A patrol robot's mast is an aluminium core with cables tied to it. Its left half needs a smooth weatherproof skin that comes off while mast and cables stay in place.

Datum: the mast's axis on the deck.

- Two ribs, 8 mm thick, with undersides 106 and 390 mm up, reach 124.7 mm to the side and about as far back. M4 threads in their edges lie 17 mm from the rear centreline.
- The deck's seal needs a 2 mm gap. A round camera housing, radius 139 mm, begins 523 mm up.
- The right half meets it at the middle plane, with a 2 mm foam seam at the rear.
- In front, a service panel 128 mm wide seats 145 mm ahead.
- Two tabs, one at each rib, are glued behind the skin's front edge. They are screwed to the ribs and help to carry that panel.
- A laser scanner in front needs free sight from 35 mm ahead of the axis, up to 106 mm high.
- Rain, sun. 100 a year.

To come off past standing cables, the skin must part at the middle plane and leave sideways. That is also the way a vacuum-formed shell leaves its form, and forming suits a 520 mm tall shell at 100 a year. The material is ABS, 3 mm thick, painted.

The section is a flat side with an arc to the front and one to the rear, 0.3 mm outside the ribs. The rear arc's centre lies 8 mm past the middle plane, so the wall still has nearly 4° of draft where it ends.

- Between 410 and 490 mm up the back swells by 12 mm, and so meets the camera housing's radius.
- The front edge is cut 143 mm ahead, where the outer edges of the two halves are 125 mm apart, just covered by the service panel.
- Everything more than 35 mm ahead is cut away up to 106 mm, for the scanner.
- Two 4.5 mm holes at the rear take the ribs' screws.

The model, in CadQuery:

```python
"""Left cladding. The origin is on the ground under the mast's axis, 770 below the deck; the front is -x and the left is -y."""

import math
import cadquery as cq

CLEAR = {4: 4.5}
SEAL_GAP = 2
SEAM = 2.1
ARCH_R = 602
DECK_Z = 770
RIB_T = 8
MAST_TOP, MAST_Y, MAST_FRONT, SKIN_T = 1293, 128, -143, 3
MAST_NOSE, MAST_BACK = (-10, 168), (-8, 136)  # centre x and radius of the section's two arcs
FLARE_Z, FLARE = (1180, 1260), 12
RIB_Z = (876, 1160)
BACK_SCREW_ANGLE = 11
NOTCH_X = -35


def slab(xs, ys, zs):
    return (
        cq.Workplane("XY")
        .box(xs[1] - xs[0], ys[1] - ys[0], zs[1] - zs[0], centered=False)
        .translate((xs[0], ys[0], zs[0]))
    )


def mast_section(inset, flare=0, z=0, below=0):
    """The right half of the mast's section; both arcs meet the middle plane with draft."""
    (nose_x, nose_r), (back_x, back_r) = MAST_NOSE, MAST_BACK
    nose = (nose_x - math.sqrt((nose_r - inset) ** 2 - (nose_r - MAST_Y - below) ** 2), -below)
    back = (back_x + flare + math.sqrt((back_r - inset) ** 2 - (back_r - MAST_Y - below) ** 2), -below)
    return (
        cq.Workplane("XY", origin=(0, 0, z))
        .moveTo(*nose)
        .radiusArc((nose_x, MAST_Y - inset), nose_r - inset)
        .lineTo(back_x + flare, MAST_Y - inset)
        .radiusArc(back, back_r - inset)
        .close()
    )


def mast_form(inset):
    low, high = FLARE_Z
    sections = [
        mast_section(inset, FLARE * (1 - math.cos(k * math.pi / 6)) / 2, low + (high - low) * k / 6, 4.5)
        for k in range(7)
    ]
    flared = cq.Solid.makeLoft([section.val() for section in sections])
    return (
        mast_section(inset, 0, low, 4.5)
        .extrude(-(low - DECK_Z + 40))
        .union(cq.Workplane(obj=flared))
        .union(mast_section(inset, FLARE, high, 4.5).extrude(MAST_TOP - high + 40))
    )


def back_screw(z):
    """Where a screw beside the rear seam meets the mast's section, and the way out."""
    angle = math.radians(BACK_SCREW_ANGLE)
    out = cq.Vector(math.cos(angle), math.sin(angle), 0)
    return cq.Vector(MAST_BACK[0], MAST_Y - MAST_BACK[1], z) + out * MAST_BACK[1], out


CLADDING_Z = (DECK_Z + SEAL_GAP, MAST_TOP - 1)


def lidar_notch():
    return (
        slab((MAST_FRONT - 15, NOTCH_X), (0, 2 * MAST_Y), (DECK_Z - 15, RIB_Z[0]))
        .edges("|Y and >X and >Z")
        .fillet(8)
    )


def make_right_cladding():
    cladding = (
        mast_form(0)
        .cut(mast_form(SKIN_T))
        .intersect(slab((MAST_FRONT, ARCH_R), (SEAM / 2, ARCH_R), CLADDING_Z))
        .cut(lidar_notch())
    )
    for z in RIB_Z:
        at, out = back_screw(z + RIB_T / 2)
        screw = cq.Workplane(cq.Plane(origin=at, xDir=(0, 0, 1), normal=out * -1))
        cladding = cladding.cut(screw.circle(CLEAR[4] / 2).extrude(2 * SKIN_T))
    return cladding


result = make_right_cladding().mirror("XZ")
```
